This is the bar that the pusher of a camera cart holds. 150 are needed a year.

Datum: the cart's centre plane.
- Two clamps hold the bar, centred 216 mm to each side. Each is 36 mm wide and bored for 28 mm drawn tube or bar.
- Foam grips are pushed on: one of 378 mm between the clamps, and one of 119 mm outside each clamp.
- Plastic caps, 2.5 mm thick, close the ends. With them the bar must not exceed 760 mm, so that the cart passes doors.
- Load: 400 N in any direction across the bar, even at one end.
- Rain and sweaty hands. Low mass matters, because the bar sits at the end of a long handle.

Low mass and a 28 mm clamp call for a tube. I take drawn 6061-T6, 28 × 2 mm, sawn to length.

The worst case is 400 N at one end, 150 mm outside the clamp's centre: 60 N m. The tube's section modulus is 992 mm³, so the stress is 60 MPa, about a quarter of the alloy's yield. The same force in mid-span gives 43 N m. A solid bar would weigh nearly four times as much for strength that is not needed.

The outer grips need at least 706 mm of bar. I cut it to 732 mm, which leaves 13 mm beside each outer grip, and 737 mm over the caps. The bar has no holes, since clamps, grips and caps all hold by pressure. It is anodised all over against rain and sweat.

The part in FreeCAD (millimetres):

```python
"""Top bar. Z runs along its axis from one end; the cart's centre plane is at half its length, z = 366."""

import FreeCAD as App
import Part
from FreeCAD import Vector

BAR_D = 28
BAR_L = 737
TUBE_WALL = 2
CAP_T = 2.5
BAR_TUBE_L = BAR_L - 2 * CAP_T


d = BAR_D
wall = TUBE_WALL
length = BAR_TUBE_L

outside = Part.makeCylinder(d / 2, length)
bore = Part.makeCylinder(d / 2 - wall, length)

result = outside.cut(bore)
Part.show(result)
```
